Ten times a year, an underwater crawler needs a holder that hangs a lamp driver bottle and an echo altimeter beside its central plate. Take x from the plate's mid-plane, y across the bottle in line with the plate, and z up the bottle from its cap seam: the plate's face is at x 6, with holes for M5 bolts at y 24, z 60 and 90; the bottle is 45 mm across, 0.5 kg, at x 98, y 0, and ends at z 118; the altimeter is 34 mm across, 0.22 kg, at x 31, y -27, from z -44 to 122. Both must come out for service, screws at z 5 on the bottle stay free, and loads count four times for hoisting.

Two parallel cylinders at different distances from a wall make an awkward shape, and only ten are needed. I print it solid in PETG, which stands water.

Two levels of bands, each 14 mm high, start at z 32 and 104. They hold both cylinders straight and leave the bottle's lower screws free. Each band is slit by 2 mm. An M4 screw closes the bottle's band, which is 4.5 mm thick, and a 4.2 mm tapping screw the altimeter's, which is 5 mm. Loosened, either unit slides out alone.

A foot 10 mm thick takes the two bolts. Arms 16 mm wide run from it to the bottle, and a post ties them. Hoisting gives 4 × 9.81 × (0.5 × 0.092 + 0.22 × 0.025) = 2 N m. Shared by two arms of 523 mm³, that is 1.9 MPa. It prints with the lower bands flat on the bed; the upper ones need support.

The part in CadQuery (millimetres):

```python
"""Right bracket."""

import cadquery as cq

CLEAR = {2: 2.4, 3: 3.4, 4: 4.5, 5: 5.5, 6: 6.6, 8: 9, 10: 11}
SPINE_T = 12
BOTTLE_AT = (98, -513, 262)
BOTTLE_D = 45
BAND_D, BAND_H, BAND_ZS, BAND_SCREW = 54, 14, (32, 104), 33
BRACKET_T, BRACKET_BOLTS = 10, [(24, 60), (24, 90)]
PROBE_AT = (31, -27)
PROBE_D = 34
PROBE_SCREW = 58


def block(x, y, z):
    return cq.Workplane("XY", origin=(x[0], y[0], z[0])).box(
        x[1] - x[0], y[1] - y[0], z[1] - z[0], centered=False
    )


root, x = SPINE_T / 2, BOTTLE_AT[0]
height = (0, BAND_H)
probe_y = PROBE_AT[1] - 8

# Bottle clamp on its arm
band = (
    block((root, x), (-8, 8), height)
    .union(block((x - 8, x + 8), (0, BAND_SCREW + 7), height).edges("|Z").fillet(2))
    .union(cq.Workplane("XY").center(x, 0).circle(BAND_D / 2).extrude(BAND_H))
    .cut(cq.Workplane("XY").center(x, 0).circle(BOTTLE_D / 2).extrude(BAND_H))
    .cut(block((x - 1, x + 1), (0, BAND_D), height))
)

# Probe clamp
band = (
    band
    .union(
        block((PROBE_AT[0], PROBE_SCREW + 6), (probe_y, PROBE_AT[1] + 13), height)
        .edges("|Z").fillet(2)
    )
    .union(cq.Workplane("XY").center(*PROBE_AT).circle(PROBE_D / 2 + 5).extrude(BAND_H))
    .cut(cq.Workplane("XY").center(*PROBE_AT).circle(PROBE_D / 2).extrude(BAND_H))
    .cut(block((PROBE_AT[0], PROBE_SCREW + 7), (PROBE_AT[1] - 1, PROBE_AT[1] + 1), height))
)

# Mounting plate and the rib that joins the bands
full_height = (BAND_ZS[0], BAND_ZS[1] + BAND_H)
holder = block((root, root + BRACKET_T), (-8, BRACKET_BOLTS[0][0] + 10), full_height).union(
    block((root + 46, root + 62), (-5, 5), full_height)
)
for z in BAND_ZS:
    holder = holder.union(band.translate((0, 0, z)))

# Screw holes
screw_zs = [z + BAND_H / 2 for z in BAND_ZS]
bottle_screws = (
    cq.Workplane("YZ", origin=(x - 9, 0, 0))
    .pushPoints([(BAND_SCREW, z) for z in screw_zs])
    .circle(CLEAR[4] / 2)
    .extrude(18)
)
bracket_bolts = (
    cq.Workplane("YZ", origin=(root - 1, 0, 0))
    .pushPoints(BRACKET_BOLTS)
    .circle(CLEAR[5] / 2)
    .extrude(BRACKET_T + 2)
)
holder = holder.cut(bottle_screws).cut(bracket_bolts)

for d, depth in ((CLEAR[4], 7), (3.3, 21)):
    probe_screws = (
        cq.Workplane("XZ", origin=(0, probe_y - 1, 0))
        .pushPoints([(PROBE_SCREW, z) for z in screw_zs])
        .circle(d / 2)
        .extrude(-(depth + 2))
    )
    holder = holder.cut(probe_screws)

result = holder
```
